- Keeps a gearmotor dry inside a flooded robot, in sea water down to 10 m. Zero is the open rim.
- An end plate plugs the rim, 15 mm deep: 55.1 mm across for the first 6.5 mm, then 53.9 mm. Its O-ring, 2 mm cord in a groove 1.5 mm deep, lies 11.2 mm in.
- Four M3 threads in the plug's side, 4 mm in and 90 degrees apart, hold the can.
- The motor behind the plug is 52 mm across at its flange, but only 36 mm beside the gland, and ends 99 mm in.
- Its cable leaves sideways through an M12 x 1.5 gland, 15 mm across flats, 55 mm in and in line with one of the screws.
- Neighbours leave 33 mm radius and 120 mm length, gland apart.
- 400 a year.

At 10 m the can must keep out 1 bar for years, so I leave it one opening for the motor and one for the cable. It is turned from solid acetal bar: no welded floor to leak, and nothing to corrode.

- Bore 54 mm, outside 64 mm, length 106 mm. The floor is 4 mm thick and lies 3 mm behind the motor. Under 0.1 MPa it sees 0.75 x 0.1 x 27² / 4² = 3.4 MPa.
- The mouth is 1.2 mm wider than the bore for the first 7 mm, then tapers down. The O-ring so passes the four screw holes without being cut, and is squeezed only beyond them.
- The screw holes lie outside the O-ring, so they need no seals.
- A gland can't seal on a curve. A flat 20 mm long and 17 mm wide is milled 1.2 mm deep, and leaves 3.8 mm of wall for the thread.

CAD program (CadQuery, mm):

```python
"""Drive can."""

import cadquery as cq

CAN_WALL = 5
CAN_SCREW_Z = -4
GLAND_FLAT = 1.2
GLAND_MARGIN = 4
MOUTH_STEP, MOUTH_L = 0.6, 6.5  # the can's mouth is wider, so that the O-ring passes the screw holes uncut
DRIVE_BORE = 54
DRIVE_CAN_L = 106
DRIVE_CAN_FLOOR = 4
DRIVE_GLAND_Z = -55
CLEAR = {2.5: 2.9, 3: 3.4, 4: 4.5, 5: 5.5}
GLAND_THREAD = 12


def can_outside(bore, length):
    return [(bore / 2 + CAN_WALL - 1, -length), (bore / 2 + CAN_WALL, 1 - length), (bore / 2 + CAN_WALL, 0)]


def can_inside(bore, length, floor):
    mouth = bore / 2 + MOUTH_STEP
    return [(mouth + 0.4, 0), (mouth, -1), (mouth, -MOUTH_L - 0.5), (bore / 2, -MOUTH_L - 2.5), (bore / 2, floor - length), (0, floor - length)]


bore = DRIVE_BORE
length = DRIVE_CAN_L
floor = DRIVE_CAN_FLOOR
gland = GLAND_THREAD
gland_z = DRIVE_GLAND_Z

r = bore / 2 + CAN_WALL
can = (
    cq.Workplane("XZ")
    .polyline([*can_outside(bore, length), *can_inside(bore, length, floor), (0, -length)])
    .close()
    .revolve(360, (0, 0), (0, 1))
)

gland_plane = cq.Workplane("XZ", origin=(0, r - GLAND_FLAT, gland_z))
can = can.cut(gland_plane.rect(30, gland + 2 * GLAND_MARGIN).extrude(-5, combine=False))
can = can.cut(gland_plane.circle(gland / 2).extrude(2 * CAN_WALL, combine=False))

for plane in ("XZ", "YZ"):
    can = can.cut(cq.Workplane(plane, origin=(0, 0, CAN_SCREW_Z)).circle(CLEAR[3] / 2).extrude(2 * r, both=True))

result = can
```
